The operator's platform rests on two welded frames, each 1,223 x 1,836 mm outside, and this is the short member at either end of a frame. Plastic gratings lie loose on top, so the upper faces have to be level all round.

At each corner it meets a long member that is 40 mm wide and 40 high. Two legs are welded to its inner side, their centres 80 mm in from the frame's outer edges. One person with a load, 1,500 N in all, may stand right at the middle of it. The floor there gets oily and is hosed down. Each platform takes four, so we need 240 a year.

Between the legs it spans 1,223 - 160 = 1,063 mm. With the whole load at the middle, and no help counted from the grating, the moment is 1,500 × 1.063 / 4 = 399 N m.

Square tube of 40 x 40 x 2 mm in S235 has a section modulus of about 3,470 mm³. That gives 115 MPa, half the yield strength, and it sags 2.6 mm, which a foot won't notice. It also matches the long members, so the tops lie flush.

Both ends are sawn at 45°. The mitre closes both tubes at the corner, so no wash water gets in and no end caps are needed. Sawing is the only operation: the gratings lie loose and the legs are welded on, so the tube has no holes.

The model, in OpenSCAD:

```openscad
// Stand cross tube.

$fn = 96;

MESH = 38;
GRATING_BAR = 7;
GRATING_CELLS = [32, 24];
PLATFORM_TUBE = [40, 40, 2];

GRATING = [for (n = GRATING_CELLS) n * MESH + GRATING_BAR];
eps = 0.01;

module rounded_rectangle(size, radius) {
    offset(r = radius) offset(delta = -radius) square(size);
}

// Along x, centred on the origin, with its section in +y and +z.
module box_tube(length, width, height, wall) {
    rotate([90, 0, 90])
        linear_extrude(length, center = true)
            difference() {
                rounded_rectangle([width, height], 2 * wall);
                translate([wall, wall])
                    rounded_rectangle([width - 2 * wall, height - 2 * wall], wall);
            }
}

// A side of a frame, with its ends cut at 45 degrees.
module mitred_tube(length, tube) {
    width = tube[0];
    height = tube[1];
    wall = tube[2];
    intersection() {
        box_tube(length + 2 * eps, width, height, wall);
        translate([0, 0, -eps])
            linear_extrude(height + 2 * eps)
                polygon([
                    [-length / 2 - eps, -eps],
                    [length / 2 + eps, -eps],
                    [0, length / 2]
                ]);
    }
}

mitred_tube(GRATING[0], PLATFORM_TUBE);
```
